- Clamps the outer rings of a ball screw's matched bearing pair in its block, and centres the coupling housing on the same axis.
- Seat: 28 mm bore. The pair lies 3 mm below the block's face, or up to 0.5 mm deeper when its rings are narrow.
- Contact with the outer ring only, outside 25 mm diameter.
- A lock nut, 23.6 mm across its corners, turns inside this part.
- Block: four M3 threads, 7 mm deep, on a 36 mm circle.
- Housing: 46 mm bore, seated on the block's face. The nut lies 3 to 11 mm out from that face, and a wrench must grip it.
- Thrust toward this part: 1,020 N peak.
- 200 a year.

Nose and rim must share one axis, so the part is turned from 6061 bar and its screw holes are drilled afterwards.

The nose is 3.7 mm long. Even a pair lying 3.5 mm deep is clamped before the flange touches the block. Normally the flange stands 0.7 mm clear, so the screws are drawn crosswise to only 0.6 N m. That gives about 0.6/(0.2 × 0.003) = 1,000 N each, 4,000 N against 1,020 N of thrust.

The 25 mm bore leaves the nut 0.7 mm all round and keeps the nose on the outer ring. Nose and rim are 0.04 mm under their bores, which makes them slip fits. The 4 mm flange takes countersunk heads flush, and its front ends 4.7 mm from the block, which leaves 6.3 mm of the nut free for the wrench.

The part in build123d (millimetres):

```python
"""Retainer 28. z = 0 is the flange's back, normally 0.7 mm out from the block's face; +z points away from the block."""

import math
from collections import namedtuple
from types import SimpleNamespace as Sizes
from build123d import *

PITCH = {3: 0.5, 4: 0.7, 5: 0.8, 6: 1.0, 8: 1.25}
CLEARANCE = {3: 3.4, 4: 4.5, 5: 5.5, 6: 6.6, 8: 9}
COUNTERBORE = {3: 6, 4: 8, 5: 9.5, 6: 11}
DRILL_POINT = 140
DOWEL_PILOT = 3.8
DOWEL_SLOT = 6  # length of the oblong hole that takes the second dowel of a pair
LEAD_IN = 0.5  # chamfer on seats and spigots
SLIP = 0.04  # comes off each spigot
RETAINER_FLANGE = 4
RETAINER_NOSE = 3.7
SCREW_16 = Sizes(d=16, lead=20, journal=12, end=10, tail=10, nut=28, nut_length=45, flange=48, flats=40, flange_t=10, circle=38,
                 angles=(0, 45, 135, 180, 225, 315), bolt=5, bolt_length=18, way=20, bearing=28, bearing_w=8, race=17,
                 shoulder=25, retainer=46, retainer_circle=36, spacer=16, lock=19, lock_t=8, idler="6000", idler_d=26, idler_w=8,
                 idler_race=15.1, idler_at=1, abutment=14, groove=7, clip=14, clip_t=0.9, pocket=13.5)  # DIN 69051 flange
UP = (0, 0, 1)
BELOW, ABOVE = (Align.CENTER, Align.CENTER, Align.MAX), (Align.CENTER, Align.CENTER, Align.MIN)
Holes = namedtuple("Holes", "kind size points way depth through sink spare slots edge", defaults=(False, 0, 0, (), 0))


def pilot(holes):
    """The drill that goes first, and how deep its full diameter reaches."""
    if holes.kind == "tap":
        return holes.size - PITCH[holes.size], holes.depth + 3 * PITCH[holes.size]
    if holes.kind == "dowel":
        return DOWEL_PILOT, holes.depth + holes.spare
    return (holes.size if holes.kind == "plain" else CLEARANCE[holes.size]), holes.depth


def drill(patterns):
    """Cuts hole patterns into the part that is being built."""
    for holes in patterns:
        for middle, toward in holes.slots:
            with BuildSketch(Plane(middle, Vector(toward) - Vector(middle), holes.way)) as oblong:
                SlotOverall(DOWEL_SLOT, holes.size)
            extrude(oblong.sketch, -holes.depth, mode=Mode.SUBTRACT)
        if not holes.points:
            continue
        core, reach = pilot(holes)
        with Locations(*[Plane(point, z_dir=holes.way) for point in holes.points]):
            Cylinder(max(core, holes.size) / 2, holes.depth, align=BELOW, mode=Mode.SUBTRACT)
            if holes.kind == "sunk":
                Cone(holes.size / 2, 1.12 * holes.size + holes.sink, 0.62 * holes.size + holes.sink, align=BELOW, mode=Mode.SUBTRACT)
            elif holes.sink:
                mouth = COUNTERBORE[holes.size] / 2
                Cylinder(mouth, holes.sink, align=BELOW, mode=Mode.SUBTRACT)
                if holes.edge:
                    Cone(mouth, mouth + holes.edge, holes.edge, align=BELOW, mode=Mode.SUBTRACT)
            if not holes.through:
                Cylinder(core / 2, reach, align=BELOW, mode=Mode.SUBTRACT)
                with Locations((0, 0, -reach)):
                    Cone(0, core / 2, core / 2 / math.tan(math.radians(DRILL_POINT / 2)), align=BELOW, mode=Mode.SUBTRACT)


def circle_of(d, angles=(45, 135, 225, 315)):
    return [(d / 2 * math.cos(math.radians(a)), d / 2 * math.sin(math.radians(a))) for a in angles]


def retainer_holes(s):
    return {"screw": Holes("sunk", 3, [(x, y, RETAINER_FLANGE) for x, y in circle_of(s.retainer_circle)], UP, RETAINER_FLANGE, True)}


s = SCREW_16

with BuildPart() as part:
    Cylinder((s.retainer - SLIP) / 2, RETAINER_FLANGE, align=ABOVE)
    chamfer(part.edges().sort_by(Axis.Z)[-1], LEAD_IN)
    Cylinder((s.bearing - SLIP) / 2, RETAINER_NOSE, align=BELOW)
    chamfer(part.edges().sort_by(Axis.Z)[0], 0.3)
    Hole(s.shoulder / 2)
    drill(retainer_holes(s).values())

result = part.part
```
